Pairs of these lugs form the two rear forks by which a mowing deck hangs from its lift arms, so 1,600 are needed a year. Each stands on the 3 mm deck at a slot of 16.25 × 4.25 mm, and holds a 10 mm pin whose axis is 21.2 mm above the deck's top. The front forks alone place the deck, so here the pin must be free to move 2 mm forward and rearward, yet have no more than 0.3 mm of vertical slack. A jammed lift can load a fork with 1,150 N up or down, and on a 45° bank the arm pushes one lug sideways with 97 N. Mud gets everywhere.

The lug has to hold in height and give way in length, so the pin runs in a horizontal slot: 10.2 mm high, with 4 mm between the centres of its ends.

The deck's slot suits 4 mm plate, here S235. A 16 mm tab drops through the deck's full thickness and places the lug for welding without a fixture for each one. Above it the foot widens to 30 mm, which sets the height and gives length to the weld. The sideways push bends the foot with 97 × 21.2 N mm on 80 mm³, or 26 MPa. In a jam, half the fork's load bends the bridge over the slot with 575 × 14.2 / 4 N mm on 42 mm³, or about 50 MPa.

The head rises 13 mm above the pin's axis and is rounded at 12 mm, which leaves over 6 mm of steel round the slot. Laser cutting makes slot and tab together, so the pin's height depends on one cut.

CAD program (CadQuery, mm):

```python
"""Slotted lug. The front pins alone place the deck, so the two weldments needn't agree in pitch.

Origin on the pin's axis, at the middle of the slot and of the plate; x runs along the machine and y up, so the deck's top is at y = -21.2.
"""

import math
import cadquery as cq

PIVOT_Y = (-317, -22)
PIVOT_Z = 303
ARM_L = 262
ARM_DROOP = 17.5
ARM = (ARM_L * math.cos(math.radians(ARM_DROOP)), -ARM_L * math.sin(math.radians(ARM_DROOP)))
ARM_END_R = 14
PIN_HOLE = 10.2
DECK_Z = 203
DECK_T = 3
DECK_LUG_T, DECK_LUG_FOOT, DECK_LUG_TAB, DECK_LUG_FLOAT = 4, 30, 16, 2  # the rear lugs are slotted so far each way
DECK_PINS = [(y + ARM[0], PIVOT_Z + ARM[1]) for y in PIVOT_Y]

travel = DECK_LUG_FLOAT

foot = DECK_Z - DECK_PINS[0][1]
half = [(DECK_LUG_TAB / 2, foot - DECK_T), (DECK_LUG_TAB / 2, foot), (DECK_LUG_FOOT / 2, foot), (ARM_END_R - 1, ARM_END_R - 1)]
slot = cq.Workplane("XY").slot2D(2 * travel + PIN_HOLE, PIN_HOLE).extrude(DECK_LUG_T, both=True)
lug = (
    cq.Workplane("XY")
    .polyline(half + [(-x, y) for x, y in half[::-1]])
    .close()
    .extrude(DECK_LUG_T / 2, both=True)
    .edges("|Z and >Y")
    .fillet(12)
    .cut(slot)
)

result = lug
```
